Design the rail for an overhead load manipulator; it uses two, so 120 a year. Heights are from the rail's underside.

- Trolleys run inside. Their wheels are 60 mm across and 20 mm wide, in pairs 13 to 33 mm either side of the centre plane. The outer wheels' axles are at 46 mm, the middle ones at 51 mm.
- A 12 mm plate hangs out below. Guide rollers 22 mm across, at 1 to 8 mm, steer it.
- The worst trolley presses down with 4.4 kN on four wheels, or up with 2.9 kN on the middle two.
- The building's hangers have M12 T-nuts for a 14 mm slot to DIN 650, at any place along the top.
- Stop blocks hang inside the ends on M8 screws, 1,122 and 1,137 mm from the middle. They come up against a face at 82 mm.
- Length at most 2,600 mm. Indoor use.

Tracks, guide faces and hanger slot all run the full length, so this is an extrusion: 6063-T6, 90 × 145 mm, sawn to 2,300 mm.

The tracks are 8 mm lips at 16 mm height. A wheel brings 1.1 kN, 16 mm from the side wall; spread over 32 mm of lip, that bends it with about 50 MPa. The 6 mm side wall carries the moment on: with the wheel 19 mm from the wall's middle and the load spread over 38 mm, bending and pull come to about 97 MPa. The weakest section is at the wall's foot, where the groove outside leaves 5.4 mm, measured aslant to the lip's inner corner. Its middle is 17.8 mm from the wheel; with the load spread over 35.5 mm, bending brings 112 MPa and pull 4 MPa, so about 116 MPa, against a yield strength of 170 MPa. The lips turn down beside a 24 mm slot, which gives the guide rollers a face and 1 mm of play each side.

The roof at 82 mm leaves the middle wheels 1 mm of play, so they touch only under uplift. Above it, two hollows save weight. Their 15 mm corner radii arch the roof, which is 6 mm at its thinnest, and thicken the middle web where the stops' M8 threads go in. Those four threads are the only machining after sawing.

The T-slot on top takes the building's nuts wherever the hall's steel allows.

CAD program (build123d, mm):

```python
"""Rail."""

import math
from functools import cache
from build123d import *

UP = (0, 0, 1)
SIDES = (-1, 1)
PITCH = {4: 0.7, 5: 0.8, 6: 1, 8: 1.25, 10: 1.5, 12: 1.75, 16: 2}
DRILL_POINT = 118


def plain(at, along, d, depth, **more):
    return dict(at=at, along=along, d=d, depth=depth, **more)


def tapped(at, along, m, depth, pitch=None):
    lead = pitch or PITCH[m]
    return plain(at, along, round(m - lead, 1), depth + 3 * lead, tap=m, tap_depth=depth, **({"pitch": pitch} if pitch else {}))


RAIL_L, RAIL_W, RAIL_H, RAIL_WALL = 2300, 90, 145, 6
RAIL_SLOT, RAIL_LIP, RAIL_ROOF, RAIL_GROOVE, RAIL_CORNER = 24, 16, 82, 2.5, 1
T_SLOT, T_ROOM, T_LIP, T_DEEP, T_WALL = 14, 24, 9, 18, 5
VOID_Y, VOID_Z, VOID_R = (4, 38), (88, 136), 15
RAIL_VOID = [(VOID_Y[0], VOID_Z[0]), (VOID_Y[1], VOID_Z[0]), (VOID_Y[1], VOID_Z[1]),
             (T_ROOM / 2 + T_WALL, VOID_Z[1]), (T_ROOM / 2 + T_WALL, RAIL_H - T_DEEP - T_WALL), (VOID_Y[0], RAIL_H - T_DEEP - T_WALL)]
_out, _in, _groove = RAIL_W / 2, RAIL_W / 2 - RAIL_WALL, RAIL_W / 2 - RAIL_GROOVE
RAIL_HALF = [(_in, RAIL_ROOF), (_in, RAIL_LIP), (RAIL_SLOT / 2, RAIL_LIP), (RAIL_SLOT / 2, 0), (17, 0), (17, 8), (_in, 8), (_in, 0), (_out, 0), (_out, 8), (_groove, 8), (_groove, 13), (_out, 13),
             (_out, 129), (_groove, 129), (_groove, 135), (_out, 135), (_out, RAIL_H), (T_SLOT / 2, RAIL_H), (T_SLOT / 2, RAIL_H - T_LIP), (T_ROOM / 2, RAIL_H - T_LIP), (T_ROOM / 2, RAIL_H - T_DEEP)]
STOP_X = 1095
STOP_SCREWS = (27, 42)
RAIL_HOLES = [tapped((s * (STOP_X + x), 0, RAIL_ROOF), UP, 8, 18) for s in SIDES for x in STOP_SCREWS]


def half_section(profile):
    with BuildSketch(Plane.XZ) as section:
        Polygon(*[(d / 2, z) for d, z, *_ in profile], align=None)
        for d, z, *edge in profile:
            if edge:
                corner = section.vertices().sort_by_distance((d / 2, z, 0))[0]
                chamfer(corner, edge[0]) if edge[0] > 0 else fillet(corner, -edge[0])
    return section.sketch


def drill(holes):
    """Drilled, reamed, tapped, counterbored and countersunk holes; threads at their major diameter."""
    for h in holes:
        r, deep = h.get("ream", h["d"]) / 2, h["depth"]
        point = r / math.tan(math.radians(DRILL_POINT / 2)) if h["d"] <= 26 else 0
        wall = [(h["tap"] / 2, -1), (h["tap"] / 2, h["tap_depth"]), (r, h["tap_depth"])] if "tap" in h else [(r, -1)]
        if "counterbore" in h:
            wall = [(h["counterbore"] / 2, -1), (h["counterbore"] / 2, h["counterbore_depth"]), (r, h["counterbore_depth"])]
        if "countersink" in h:
            wall = [(h["countersink"] / 2 + 1, -1), (r, h["countersink"] / 2 - r)]
        with BuildPart(mode=Mode.PRIVATE) as tool:
            revolve(half_section([(2 * a, z) for a, z in [(0, -1), *wall, (r, deep), (0, deep + point)]]), Axis.Z)
        add(on(h["at"], h["along"]) * tool.part, mode=Mode.SUBTRACT)


def on(point, axis, x=None):
    return Location(Plane(point, x_dir=x, z_dir=axis))


@cache
def rail_section():
    with BuildSketch() as section:
        Polygon(*RAIL_HALF, *[(-y, z) for y, z in reversed(RAIL_HALF)], align=None)
        fillet(section.vertices(), RAIL_CORNER)
        with BuildSketch(mode=Mode.SUBTRACT) as voids:
            Polygon(*RAIL_VOID, align=None)
            for k, corner in enumerate(RAIL_VOID):
                fillet(voids.vertices().sort_by_distance(corner)[0], VOID_R if k < 3 else T_WALL)
            mirror(about=Plane.YZ)
    return section.sketch


with BuildPart() as rail:
    extrude(Plane.YZ * rail_section(), RAIL_L / 2, both=True)
    drill(RAIL_HOLES)

result = rail.part
```
